Two metal J hooks carry a box between them, one at each side. When the box has only a flat bottom, it must not slide off. This part sits on the hook's shelf.

- Datum: the inner face of the upright shank. The shelf is square to it, 55 mm wide, and runs out to a lip at 24.5 mm. The inner corner has a 2 mm radius.
- The lip stands 4 mm above the shelf.
- The cord's line runs 1.5 mm behind the datum, and its hole is 78.5 mm above the shelf.
- Load: 300 N a hook, from a 60 kg box on cords that lean 11° toward the wearer, along the hook's width.
- The box should stay on with a friction of 0.15 or less.
- A rim or hand hole must still be able to drop behind the lip.
- Dusty cardboard and plastic; 4,000 a year.

The further out the box bears, the more the hook wants to swing out from under it. So the pad sits at the heel: 12 mm deep, starting where the corner's 2 mm radius ends. Its middle is then 9.5 mm from the cord's line. The hole lies 73.5 mm above its top, so the friction needed across the hook is 9.5 / 73.5 = 0.13.

That is enough only while the box's bottom lies square to the cords. Under a level box their lean takes another tan 11° = 0.19 along the hook's width, together √(0.13² + 0.19²) = 0.23, so the pad misses the 0.15 by 0.08. No other place on the shelf mends this. So the carrying instructions say: "Hold a flat-bottomed box square to the cords. Keep it level while it hangs free. Once it rests against you, tip up the side away from you until the box's upright edges run along the cords." The cords are the gauge, not an angle, because a tall box meets the wearer with its top first and can push them out beyond 11°. Within 4° of square the friction needed is √(0.13² + tan² 4°) = 0.15. The pad can't enforce this: a box held level against the belt still needs 0.23, and may slide off where there is less.

It is 5 mm thick, 1 mm above the lip, so a flat bottom rests on rubber and not on the lip. Between pad and lip 10.5 mm of shelf stay free for a rim.

Over 52 x 12 mm the load presses with about 0.5 MPa, which solid rubber bears easily. The pad stays 1.5 mm inside the hook's edges. It is a plain rectangle with 2 mm corners, cut from sheet on a steel-rule die and glued on.

The model, in CadQuery:

```python
"""Hook grip. The origin is the middle of its underside, which lies on the shelf 8 mm from the shank's inner face; x runs between shank and lip, z up from the shelf."""

import cadquery as cq

HOOK_R = 2
GRIP_T, GRIP_L, GRIP_W = 5, 12, 52  # rubber at the heel, 1 above the lip: a flat bottom bears there and stays on from a friction of 0.13 if it is held square to the cords, as the carrying instructions say, and a rim drops behind the lip

grip = (
    cq.Workplane("XY")
    .rect(GRIP_L, GRIP_W)
    .extrude(GRIP_T)
    .edges("|Z")
    .fillet(HOOK_R)
)

result = grip
```
